- The threaded outlet at the lowest point of a drone's spray tank. A hand-tightened cap with the suction fitting screws onto it, and comes off for draining and cleaning.
- Datum: the tank's outer face, with the neck's axis pointing down.
- Tank: polyethylene (HDPE), 3 mm wall, flat here, with a 20 mm hole.
- Cap: M32 x 2 internal thread, 14 mm deep inside. A 4 mm flat gasket, 16 mm bore and 29.5 mm outside, lies at the bottom and is squeezed by 0.7 mm.
- Flow: up to 5 litres a minute, on the suction side, so no air may leak in.
- It must stay tight for years in pesticides and cleaning agents.
- One per tank, 200 a year.

A joint that never leaks in pesticide is best a weld, and HDPE welds only to its own kind. The neck is therefore HDPE, turned from hollow bar, and spin-welded to the tank. Being round, it can be spun. At 200 a year no mould is needed.

A spigot 19.8 mm across and 3 mm long centres it in the 20 mm hole. Around it, a flat ring out to 32 mm gives about 490 mm² of weld.

The M32 x 2 thread is 15 mm long. The cap, with its gasket squeezed to 3.3 mm, covers 10.7 mm, so it seals before its rim can touch the tank. A 1.5 mm chamfer starts the thread and leaves a sealing face from 16 to 29 mm.

The 16 mm bore carries 5 l/min at 0.4 m/s, slow enough for a suction line.

The model, in CadQuery:

```python
"""Outlet neck, drawn upside down: z = 0 is the tank's outer face, and the neck stands up from it."""

import cadquery as cq

TANK_WALL = 3
SPIGOT_WALL, SPIGOT_PLAY, NECK_EDGE = 2, 0.2, 1.5  # the neck is spin-welded into the tank's hole
OUTLET_D = 32
OUTLET_L = 15
OUTLET_HOLE = 16

d = OUTLET_D
length = OUTLET_L
hole = OUTLET_HOLE

neck = (
    cq.Workplane("XY")
    .circle(d / 2)
    .extrude(length)
    .faces(">Z")
    .edges()
    .chamfer(NECK_EDGE)
)
spigot = cq.Workplane("XY").circle((hole - SPIGOT_PLAY) / 2 + SPIGOT_WALL).extrude(-TANK_WALL)
neck = neck.union(spigot).faces(">Z").workplane(origin=(0, 0, length)).hole(hole)

result = neck
```
